Give a small warrior-like robot its face. The mask turns with the head servo, ±90° about a vertical axis, and should show eyes, a mouth and horns.

Heights are above the hip axes; distances are forward of the neck axis.

- Mount: a flat upright plate, front face 36.3 mm ahead of the axis, from 114 to 133 mm high. It is 23 mm wide at the bottom and 27 at the top, with one M2 thread on the centre line at 130.4 mm. It is painted off-white, like the mask.
- That single screw must not let the mask twist.
- Behind the plate is the servo, 20 mm wide, from 97 to 136 mm high.
- The deck below is at 90 mm. Cord loops stand 51 mm to each side, up to 103 mm high, and the mask must swing past them.
- It carries no load but must take knocks when the robot topples indoors.
- One per robot, 300 a year.

With one screw, the shape has to stop the twist. The face is a flat panel that widens upward, and its cheeks fold back by 48° along the two slanted edges. The mounting plate fills the space between these creases, so the mask is keyed and the screw only holds it on.

I use 1.2 mm aluminium 5052-H32, laser-cut, with just the two bends. Eyes, brow, three mouth slits and three vents in each cheek are cut in the same pass.

The mounting plate lies right behind the eyes and brow. In the mask's off-white it would leave them as mere recesses, 1.2 mm deep, that hardly show. So I ask the plate's designer to have it painted matt black all over instead. That darkens everything behind them, from 114 to 133 mm high, and takes no masking or second coat.

The cheeks run up past the face as horns, about 3 mm wide at the rounded tips, which end 154 mm above the hips. They are part of the sheet, so nothing can come loose in a fall, but they can bend.

The lower edge stays above 93 mm, clear of the deck. The face's corners swing at a radius of about 40 mm, well inside the cord loops.

The model, in CadQuery:

```python
"""Mask. The origin lies midway between the hip roll axes, with z up and the face looking toward -y; the neck axis is at y = -3."""

from math import cos, radians, sin, tan
import cadquery as cq

COVER = 1.2
M2_CLEAR = 2.2
MASK_Y, MASK_TOP, MASK_CHIN, MASK_TOP_HALF, MASK_CHIN_HALF, MASK_MOUTH, MASK_FLARE = -40.5, 133.5, 93.5, 14.7, 10.3, 100.7, 48
MASK_SCREW_Z = 130.4
MASK_BROW = [(0, 126), (11.5, 131), (11.5, 130.3), (2.5, 123.5), (1.2, 124.3), (0, 122)]
MASK_EYE = [(9.5, 122.5), (4.2, 121), (1.8, 117.2), (5.7, 118.5)]  # behind brow and eyes lies the mounting plate, which is to be matt black
MOUTH_TOPS, MOUTH_HALVES, MOUTH_HEIGHT, MOUTH_SLOPE = (111.5, 107.8, 104.1), (6.6, 6.2, 5.8), 1.7, 0.8
CHEEK = [(14, 20), (15, 62), (12, 62), (11.5, 54), (6, 46.5), (5, 42.7)]  # out from the face, up along its edge
CHEEK_ROUNDING = 1.2
CHEEK_VENT, CHEEK_VENT_PITCH = [(3.7, 7.2), (11.8, 19.2), (11.8, 21.9), (3.7, 9.9)], 7.6
Y = cq.Vector(0, 1, 0)


def symmetric(half):
    """The corners of a whole outline from those of its right half."""
    return half + [(-x, y) for x, y in reversed(half) if x]


def setback(angle, thickness):
    """From the sharp outside corner to where a bend begins."""
    return 2 * thickness * tan(radians(angle) / 2)


def chevron(top, half, drop, height):
    return symmetric([(0, top - drop), (half, top), (half, top - height), (0, top - drop - height)])


def make_mask():
    chin, brow = cq.Vector(MASK_CHIN_HALF, MASK_Y, MASK_CHIN), cq.Vector(MASK_TOP_HALF, MASK_Y, MASK_TOP)
    length = (brow - chin).Length
    up = (brow - chin).normalized()
    across, flat = up.cross(Y), setback(MASK_FLARE, COVER)
    cheek = across * -cos(radians(MASK_FLARE)) + Y * sin(radians(MASK_FLARE))
    low, high = chin + across * flat, brow + across * flat

    bend = (
        cq.Workplane(cq.Plane(origin=low, xDir=Y, normal=across * -1))
        .rect(COVER, length, centered=False)
        .revolve(MASK_FLARE, (2 * COVER, 0), (2 * COVER, 1))
    )
    cheek_outline = (
        cq.Sketch()
        .polygon([(flat, 0), *CHEEK, (flat, length), (flat, 0)])
        .vertices(">Y")
        .fillet(CHEEK_ROUNDING)
        .reset()
        .push([(0, k * CHEEK_VENT_PITCH) for k in range(3)])
        .polygon([*CHEEK_VENT, CHEEK_VENT[0]], mode="s")
        .reset()
    )
    side = (
        cq.Workplane(cq.Plane(origin=chin, xDir=cheek, normal=cheek.cross(up)))
        .placeSketch(cheek_outline)
        .extrude(-COVER)
        .union(bend)
    )

    face = (
        cq.Workplane("XZ")
        .workplane(offset=-MASK_Y)
        .polyline(symmetric([(0, MASK_MOUTH), (low.x, low.z), (high.x, high.z)])).close()
        .polyline(symmetric(MASK_BROW)).close()
        .polyline(MASK_EYE).close()
        .polyline([(-x, z) for x, z in MASK_EYE]).close()
    )
    for top, half in zip(MOUTH_TOPS, MOUTH_HALVES):
        face = face.polyline(chevron(top - half * MOUTH_SLOPE, half, -half * MOUTH_SLOPE, MOUTH_HEIGHT)).close()
    face = face.moveTo(0, MASK_SCREW_Z).circle(M2_CLEAR / 2).extrude(-COVER)

    return face.union(side).union(side.mirror("YZ"))


result = make_mask()
```
